Two flat uprights form a robot's mast and carry a shaft between their heads. Near the top they need a spacer that holds them parallel, so that the shaft's bearings stay in line.
- Uprights: 15 mm thick, 44 mm wide, inner faces 75 mm apart.
- Each has a 6.6 mm hole on its centre line for an M6 x 25 screw from outside. This hole is the datum.
- A pocket, 12 mm deep, is cut into each inner face. Its upper edge lies 12 mm below the datum.
- The shaft, 20 mm across, turns 56 mm above the datum.
- The spacer carries no drive load, only what it takes to keep the heads apart and together when the robot is knocked.
- Yearly need: one.

Length is what counts here: the two end faces set the distance of 75 mm and hold the uprights square. Facing a piece of bright aluminium bar on the lathe gives both faces true to its axis.

I choose 16 mm round bar. It seats fully on the 15 mm thick part of each upright, 4 mm clear of the pocket's edge, and leaves 5 mm of wall round an M6 thread.

Each end is tapped 14 mm deep. The screw comes through 15 mm of upright and enters by 10 mm, so it clamps before it reaches the thread's end. A 0.5 mm chamfer takes the sharp edge off both ends. Nothing else touches the bar, so it stays plain between them and needs no coat indoors.

CAD program (build123d, mm):

```python
"""Mast tie."""

from build123d import *

LEAD = 0.5  # lead-in chamfer
PITCH = {3: 0.5, 4: 0.7, 5: 0.8, 6: 1.0, 8: 1.25}
THREAD_DEPTH = {4: 13, 5: 12, 6: 14, 8: 16}
MAST_X = 37.5
TIE_D = 16
UNDER = (Align.CENTER, Align.CENTER, Align.MAX)
FLIP = Rot(180, 0, 0)


def bore(d, depth, *places, lead=0.0):
    """A flat-bottomed hole down from each place."""
    with Locations(*places):
        Cylinder(d / 2, depth, align=UNDER, mode=Mode.SUBTRACT)
        if lead:
            Cone(d / 2, d / 2 + lead, lead, align=UNDER, mode=Mode.SUBTRACT)


def pilot_depth(size, depth):
    return depth + 3 * PITCH[size]


def tapped(size, *places, depth=None):
    """A blind tapped hole with its deeper tap drill."""
    depth = depth or THREAD_DEPTH[size]
    bore(size, depth, *places)
    bore(size - PITCH[size], pilot_depth(size, depth), *places)


def stepped(steps, lead=LEAD):
    """Radius and height along a stepped shaft (diameter, from, to), with a lead-in at both ends."""
    points = [(d / 2, z) for d, z0, z1 in steps for z in (z0, z1)]
    (r0, z0), (r1, z1) = points[0], points[-1]
    return [(r0 - lead, z0), (r0, z0 + lead), *points[1:-1], (r1, z1 - lead), (r1 - lead, z1)] if lead else points


def half_section(steps, inside=0.0, lead=LEAD):
    points = stepped(steps, lead)
    with BuildSketch(Plane.XZ) as section:
        with BuildLine():
            Polyline((inside / 2, points[0][1]), *points, (inside / 2, points[-1][1]), close=True)
        make_face()
    return section.sketch


TIE_STEPS = [(TIE_D, -MAST_X, MAST_X)]

with BuildPart() as tie:
    revolve(half_section(TIE_STEPS))
    tapped(6, Pos(0, 0, MAST_X), Pos(0, 0, -MAST_X) * FLIP)

result = tie.part
```
